This bracket carries the sensor head of a cleaning robot, cantilevered forward from a steel flange.

Datum: the flange's top face, the centre line, and a row of three M4 threads in it at 0 and ±55 mm.

- Lidar seat: underside centre 211.5 mm ahead and 45 mm below, tilted 30° down to the front; four M4 screws on 48 × 36 mm, and a 16 mm lead hole.
- Cameras: upright mounting plane 312 mm ahead, centres 112 mm below. Two with M3 screws 19 mm apart at −96 and −53 mm; one with 45 mm at +44 mm. USB plugs of 6.5 × 12.4 mm pass behind each.
- Cover bosses for 4.2 mm screws: ±110 mm, 290 ahead, 70 below; ±110, 97 ahead, 3 above; and on the cameras' plane ±128, 99 below.
- A plastic collar, 3.5 mm thick, lies on the flange. Its opening for this part reaches 74 mm either side of centre and 26 mm behind the threads. The lid hinges stand on the collar from 80 mm either side of centre.
- Load: a hand leans with 100 N on the covers' nose, 355 mm ahead. The flange supports the part up to 25 mm ahead.
- 2,000 a year.

Lidar, cameras and covers must keep their places to each other, so one folded strip carries them all. It is 3 mm S235, laser-cut, 280 mm wide, with three bends: 90° over the camera flange and 30° at each end of the lidar's incline. Every hole is cut flat in one go, and the part is then powder coated.

At the rear the strip narrows to a tail 144 mm wide, which passes between the hinges and lies in the collar's opening with 2 mm to spare on each side.

The tail is also the weak section. A push of 100 N on the covers' nose acts 330 mm ahead of the flange's flat: 33,000 N mm on 144 × 3² / 6 = 216 mm³ gives 153 MPa, under the 235 MPa yield.

Behind each camera an 8 × 15 mm slot lets the USB plug through whole, so no lead has to be made up in place. The cover holes are 4.5 mm, for screws that go into the covers from inside.

The part in build123d (millimetres):

```python
"""Head bracket, in the robot's coordinates: x across, y toward the rear, z up.

The brief's datum, the middle thread at the flange's top face, lies at (0, -118, 1052).
"""

import math
from build123d import *

SIDES = (-1, 1)
CUT = Mode.SUBTRACT
CLEARANCE = {3: 3.4, 4: 4.5, 5: 5.5, 6: 6.6, 8: 9}  # screw size: through hole
BOSS_HOLE = 4.5
CHIN_Z = 940
CHIN_BOSS = (128, 953)
HEAD_FLANGE_Y, HEAD_STEP_Z, BULKHEAD_TOP_Z = -430, 982, 1052
VISOR_BOSSES = [(110, -408, HEAD_STEP_Z), (110, -215, BULKHEAD_TOP_Z + 3)]
LIDAR_AT = (0, -360, 1060)
LIDAR_TILT = 30
HEAD_TAIL_X = 72
USB_SLOT = (8, 15)  # passes a USB-C plug's overmould, 6.5 x 12.4


def level(z):
    return Plane.XY.offset(z)


def front(y):
    """Sketch plane across the machine: (x, z), facing forward."""
    return Plane.XZ.offset(-y)


def side(x):
    """Sketch plane along the machine: (y, z), facing +x."""
    return Plane.YZ.offset(x)


def sloped(y, z, degrees):
    """Plane through (0, y, z) that rises toward the rear."""
    a = math.radians(degrees)
    return Plane((0, y, z), (1, 0, 0), (0, -math.sin(a), math.cos(a)))


def tan(degrees):
    return math.tan(math.radians(degrees))


def pairs(points):
    return [(s * p[0], *p[1:]) for p in points for s in SIDES]


def oblong(u0, v0, u1, v1, radius=0):
    return [(u0, v0, radius), (u1, v0, radius), (u1, v1, radius), (u0, v1, radius)]


def stadium(u, v, width, height):
    return oblong(u - width / 2, v - height / 2, u + width / 2, v + height / 2, min(width, height) / 2 - 0.5)


def outline(corners, inset=0):
    """A face through corners (u, v) or (u, v, radius), with every side moved inward by inset."""
    if sum(a[0] * b[1] - b[0] * a[1] for a, b in zip(corners, corners[1:] + corners[:1])) < 0:
        corners = corners[::-1]
    points, turns = [Vector(c[0], c[1]) for c in corners], []
    for k, point in enumerate(points):
        a, b = (point - points[k - 1]).normalized(), (points[(k + 1) % len(points)] - point).normalized()
        left_a, left_b = Vector(-a.Y, a.X), Vector(-b.Y, b.X)
        point += (left_a + left_b) * (inset / (1 + a.dot(b)))
        turn = math.atan2(a.cross(b).Z, a.dot(b))
        if len(corners[k]) < 3 or not corners[k][2]:
            turns.append([point])
            continue
        radius = math.copysign(max(corners[k][2] - math.copysign(1, turn) * inset, 0.5), turn)
        reach = radius * math.tan(turn / 2)
        centre = point - a * reach + left_a * radius
        turns.append([point - a * reach, centre + (point - centre).normalized() * abs(radius), point + b * reach])
    edges = []
    for turn, following in zip(turns, turns[1:] + turns[:1]):
        if len(turn) == 3:
            edges.append(Edge.make_three_point_arc(*turn))
        edges.append(Edge.make_line(turn[-1], following[0]))
    return Face(Wire(edges))


def ring(plane, corners, inset=0):
    return plane * outline(corners, inset).outer_wire()


def prism(plane, corners, length, inset=0, draft=0):
    """The outline drawn out along the plane's normal (against it, if length is negative); it narrows by draft degrees."""
    if not draft:
        return Solid.extrude(plane * outline(corners, inset), plane.z_dir * length)
    return Solid.make_loft([ring(plane, corners, inset), ring(plane.offset(length), corners, inset + abs(length) * tan(draft))], ruled=True)


def peg(point, way, diameter, length, draft=0):
    """A cylinder from point along way; it widens by draft degrees."""
    plane = Plane(origin=point, z_dir=way)
    if not draft:
        return Solid.make_cylinder(diameter / 2, length, plane)
    return Solid.make_cone(diameter / 2, diameter / 2 + length * tan(draft), length, plane)


def holes(plane, diameter, points, depth):
    """Holes into the piece that is being built, from the plane against its normal."""
    add([peg(plane.from_local_coords(p), -plane.z_dir, diameter, depth) for p in points], mode=CUT)


def slots(plane, size, points, depth):
    """Oblong holes of size (width, height), like holes()."""
    add([prism(plane, stadium(u, v, *size), -depth) for u, v in points], mode=CUT)


def grid(width, height, u=0, v=0):
    return [(u + a * width / 2, v + b * height / 2) for a in SIDES for b in SIDES]


def slab(plane, corners, thickness, mode=Mode.ADD):
    add(prism(plane, corners, thickness), mode=mode)


def strip(line, thickness, radius=None):
    """The section of a bent sheet round its middle line, with inside bends of radius."""
    radius, left, right = radius or thickness, [], []
    points = [Vector(*p) for p in line]
    for k, point in enumerate(points):
        a = (point - points[k - 1] if k else points[1] - point).normalized()
        b = (points[k + 1] - point).normalized() if k < len(points) - 1 else a
        shift, turn = Vector(-a.Y - b.Y, a.X + b.X) * (thickness / 2 / (1 + a.dot(b))), a.cross(b).Z
        radii = (0, 0) if abs(turn) < 1e-9 else (radius, radius + thickness)[::1 if turn > 0 else -1]
        left.append((point.X + shift.X, point.Y + shift.Y, radii[0]))
        right.append((point.X - shift.X, point.Y - shift.Y, radii[1]))
    return right + left[::-1]


LIDAR = sloped(*LIDAR_AT[1:], LIDAR_TILT)
HEAD_TAIL_SCREWS = [(x, -118) for x in (-55, 0, 55)]
LIDAR_BASE, LIDAR_SEAT_T, LIDAR_SCREWS = 55, 6, grid(48, 36)
CHIN_CAMERAS = {"Colour camera": [-96, -53], "Depth camera": [44]}
CAMERA_SCREW_GAP = {"Colour camera": 19, "Depth camera": 45, "Floor sensor": 19}


def camera_screws(cameras, z):
    return [(x + s * CAMERA_SCREW_GAP[name] / 2, z) for name in cameras for x in cameras[name] for s in SIDES]


t, incline = 3, LIDAR.offset(-LIDAR_BASE - LIDAR_SEAT_T)
mid = incline.offset(-t / 2).origin
low, high = HEAD_STEP_Z - t / 2, BULKHEAD_TOP_Z + t / 2
knees = [(mid.Y + (z - mid.Z) / tan(LIDAR_TILT), z) for z in (low, high)]
with BuildPart() as bracket:
    slab(side(-140), strip([(HEAD_FLANGE_Y + t / 2, CHIN_Z - 14), (HEAD_FLANGE_Y + t / 2, low), *knees, (-100, high)], t), 280)
    for s in SIDES:
        slab(level(1040), [(s * 150, -195), (s * HEAD_TAIL_X, -195, 8), (s * HEAD_TAIL_X, -90), (s * 150, -90)], 20, CUT)
        slab(front(HEAD_FLANGE_Y), [(s * 108, CHIN_Z - 15), (s * 141, CHIN_Z + 3), (s * 141, CHIN_Z - 15)], -t, CUT)
    flange = front(HEAD_FLANGE_Y)
    holes(flange, CLEARANCE[3], camera_screws(CHIN_CAMERAS, CHIN_Z), t)
    holes(flange, BOSS_HOLE, pairs([CHIN_BOSS]), t)
    slots(flange, USB_SLOT, [(x, CHIN_Z) for xs in CHIN_CAMERAS.values() for x in xs], t)  # the cameras' leads
    holes(incline, CLEARANCE[4], LIDAR_SCREWS, t)
    holes(incline, 16, [(0, 0)], t)
    for x, y, z in pairs(VISOR_BOSSES):
        holes(level(z), BOSS_HOLE, [(x, y)], t)
    holes(level(BULKHEAD_TOP_Z + t), CLEARANCE[4], HEAD_TAIL_SCREWS, t)

result = bracket.part
```
